Two legs carry the rear end of a heated steel chamber above a sheet-metal deck. The chamber is held firmly at its front and grows 0.8 mm rearward when it heats from 20 to 200 °C. The legs must allow that without slipping or taking a set.

Datum: the chamber's rear face and the deck's top.
- Rear face: stainless 304, 4.76 thick, upright, reaching from 28 to 229 above the deck; the chamber's underside is at 25. The leg may be welded to it.
- Deck: 1.5 thick, with a slot 8.5 x 4.5 running fore and aft, centred 2.5 ahead of the rear face. An M4 screw comes up through it, and nobody can reach the top once the chamber is on.
- Insulation leaves a space 34 wide, from 12 behind the rear face to 12 ahead of it.
- Load: 60 N down on each leg.
- Electrical wiring lies under the deck, so little heat may pass.
- 800 a year.

The growth decides this part. A strip fixed at both ends and pushed sideways sees 3Etδ/L². With 1.9 mm stainless and 96 mm of free height, that is 3 x 193,000 x 1.9 x 0.8 / 96² = 95 MPa, which springs back. A leg reaching only to the chamber's floor, 25 mm up, would yield. So the leg is 100 mm tall and stands 10 mm behind the chamber, joined to it by a short top flange. That leaves about 2 mm to the insulation with the screw in the middle of its slot.

It is laser-cut from 304 and folded twice. 304 welds to the chamber and conducts poorly: through 30 x 1.9 mm, less than 2 W reaches the deck.

The foot turns forward under the chamber, 18.5 mm long. Its 6.1 mm hole, 12.5 mm from the upright's back, takes the pilot of an M4 weld nut, so the screw needs no hand above the deck.

The part in build123d (millimetres):

```python
"""Rear support. A tall leg behind the chamber, which leans as the chamber grows with heat.

z = 0 is the deck's top. y = 0 is the upright's back, and y runs forward: the chamber's rear face is at y = 10.
"""

from build123d import *

T_LEDGE = 1.9
SUPPORT_L = 30
SUPPORT_W = 18.5
REAR_SUPPORT = (10, 100)
SUPPORT_HOLE, WELD_NUT_PILOT = 12.5, 6


def folded(corners, t, radius=None):
    """Section of folded sheet. The corners run anticlockwise along its outside; the outer radius is 2 t unless given."""
    with BuildSketch() as section:
        with BuildLine():
            FilletPolyline(corners, radius=radius or 2 * t)
            offset(amount=t, side=Side.LEFT)
        make_face()
    return section.sketch


def pierced(plane, places, d, reach=3):
    """Round holes through the sheet that lies on the plane."""
    with BuildPart() as holes:
        with BuildSketch(plane), Locations(places):
            Circle(d / 2)
        extrude(amount=reach, both=True)
    return holes.part


def leg(flange, height):
    """Narrow, so that little heat reaches the wiring bay."""
    with BuildPart() as support:
        with BuildSketch(Plane.YZ):
            add(folded([(flange, height), (0, height), (0, 0), (SUPPORT_W, 0)], T_LEDGE))
        extrude(amount=SUPPORT_L / 2, both=True)
        add(pierced(Plane.XY, [(0, SUPPORT_HOLE)], WELD_NUT_PILOT + 0.1), mode=Mode.SUBTRACT)
    return support.part


result = leg(*REAR_SUPPORT)
```
